In each pole of a 250 A breaker, this conductor joins the supply lug to the fixed contact. During a short circuit it must also help to throw the moving arm open.

Positions: y from the breaker's mid-length toward the supply end, z from its back.

- Lug up to 22 mm wide, M8 bolt at y 72; the case supports the terminal at z 15, in a recess 22.7 mm wide that runs from y 62.5 to y 82.5.
- Fixed tip, 8 mm square, centred at y 42 with its back at z 23.5. A 16 mm wide steel arc runner lies beside it from y 46.5 outward, at the same level.
- The moving arm lies above and carries its current from the tip toward mid-length.
- Case floor at z 5 out to y 61, channel 20.5 mm wide there; an M4 countersunk screw comes through the floor at y 41.5.
- No more than 4 A/mm² between terminal and tip.
- 180,000 a year.

The current has to pass under the arm in the opposite direction, so the strap is folded into a loop. From the terminal it drops at 50° to the floor, runs inward, turns up at y 30 and comes back as a tongue under the tip. Tongue and arm then repel each other.

It is stamped and bent from 4 mm copper and silver plated for its joints. The 20 mm width fits the channel and gives 80 mm². The M4 hole leaves 16 x 4 = 64 mm², or 3.9 A/mm², just inside the limit. The terminal widens to 22 mm to seat the whole lug.

Inside bend radii are 3.2 mm, 0.8 of the thickness. The tongue ends at y 51.5, so it carries both the tip and the root of the arc runner. The floor screw threads into the lower run, which keeps the top of the loop free.

The model, in build123d:

```python
"""Line strap. Pad, drop to the floor, and a loop whose tongue carries the current against the arm's."""

import math
from build123d import *

LENGTH = 165
DRAFT = 0.5
END = LENGTH / 2
RECESS_Y = 62.2
FLOOR = 5
PAD_W = 22
PAD_Z = 15
STRAP_T = 4
BOLT_Y = 72
BOLT_HOLE = 8.5
PAD_TOP = PAD_Z + STRAP_T
LINE_W, STRAP_R, DROP_TOP, DROP_ANGLE, LOOP_Y, TONGUE_Y = 20, 3.2, 56.7, 50, 32, 51.5  # blow-off loop
LINE_SCREW_Y = 41.5
TONGUE_Z = FLOOR + 3 * STRAP_T + 2 * STRAP_R + 0.1
CUT = Mode.SUBTRACT


def mirrored(half):
    """The whole of an outline that is symmetric about x = 0."""
    return half + [(-c[0], *c[1:]) for c in reversed(half)]


def outline(corners):
    with BuildSketch() as face:
        with BuildLine():
            FilletPolyline(*[c[:2] for c in corners], radius=[sum(c[2:]) for c in corners], close=True)
        make_face()
    return face.sketch


def raised(sketch, z0, z1, taper, mode):
    """Extrudes a sketch from z0 to z1 into the piece being built; it narrows toward z1 by the taper."""
    with BuildPart() as feature:
        extrude(Pos(0, 0, z0) * sketch, z1 - z0, dir=(0, 0, 1))
        if taper:
            draft(feature.faces().filter_by(Plane.XY, reverse=True), Plane((0, 0, z0), z_dir=(0, 0, z1 - z0)), taper)
    add(feature.part, mode=mode)


def prism(corners, z0, z1, mode=Mode.ADD, taper=0):
    raised(outline(corners), z0, z1, taper, mode)


def post(x, y, d, z0, z1, mode=Mode.ADD, taper=DRAFT):
    with BuildSketch() as circle, Locations((x, y)):
        Circle(d / 2)
    raised(circle.sketch, z0, z1, taper, mode)


DROP_RUN = (PAD_Z - FLOOR) / math.tan(math.radians(DROP_ANGLE))
LINE_PAD = mirrored([(LINE_W / 2, RECESS_Y + 0.4), (PAD_W / 2, RECESS_Y + 1.4), (PAD_W / 2, END - 0.5)])

pad, low, tongue = PAD_Z + STRAP_T / 2, FLOOR + STRAP_T / 2, TONGUE_Z - STRAP_T / 2
with BuildPart() as strap:
    with BuildSketch(Plane.YZ):
        with BuildLine():
            FilletPolyline((END - 0.5, pad), (DROP_TOP, pad), (DROP_TOP - DROP_RUN, low), (LOOP_Y, low), (LOOP_Y, tongue), (TONGUE_Y, tongue), radius=STRAP_R + STRAP_T / 2)
        trace(line_width=STRAP_T)
    extrude(amount=LINE_W / 2, both=True)
    prism(LINE_PAD, PAD_Z, PAD_TOP)
    post(0, BOLT_Y, BOLT_HOLE, PAD_Z, PAD_TOP, CUT, 0)
    post(0, LINE_SCREW_Y, 4, FLOOR, FLOOR + STRAP_T, CUT, 0)

result = strap.part
```
